The base is the floor of a table holder for six wooden coasters, each 100 mm square and 34 g, stacked flat.

- Four upright L-shaped posts, 77 mm tall with their feet level with the base's underside, wrap its corners from outside. Each has a sharp inside corner and covers 10 mm of flat face along both edges. The lowest 1 mm of the post is rounded away.
- The base's outline therefore sets the space between the posts. Coasters must lift out freely while the wood's moisture moves between 6 and 10 percent; total play should stay near 2 mm.
- An occasional 20 N sideways push at a post's top, with the base held, must not break the corner.
- It stands on a table indoors and is wiped with a damp cloth.
- 500 a year.

The outline comes first, because the posts take their places from it. I make it 102 mm square: 1 mm of play each side of a 100 mm coaster. Walnut moves about 1.1 mm over this width across the grain between 6 and 10 percent moisture, so the total play runs from about 1.5 to 2.5 mm. That rattles slightly when damp but leaves room to lift when dry.

The thickness comes from the push. At 13 mm, with 0.4 mm eased edges and the post's rounded foot, each glue face is 11.6 mm high. The 20 N push acts 70 mm above its middle and would put 1,400 / (10 x 11.6² / 6) = 6.2 MPa on one face alone, so both faces of the corner must share it. This is to be tested, with the end grain sized before gluing.

The upright edges stay sharp to fill the posts' inside corners. It is one solid walnut board, planed and crosscut against a stop, with no routing.

CAD program (FreeCAD, mm):

```python
"""Base. Square solid board, grain along x."""

import FreeCAD as App
import Part
from FreeCAD import Vector

SIDE = 100
PLAY = 1  # between coaster and post, each side
BASE = SIDE + 2 * PLAY
BASE_T = 13  # plain top and underside
BASE_EASE = 0.4  # sanded by hand

base = Part.makeBox(BASE, BASE, BASE_T, Vector(-BASE / 2, -BASE / 2, 0))
# edges around the top and the underside
edges = [e for e in base.Edges if e.BoundBox.ZLength < BASE_T / 2]
base = base.makeChamfer(BASE_EASE, edges)

result = base
Part.show(result)
```
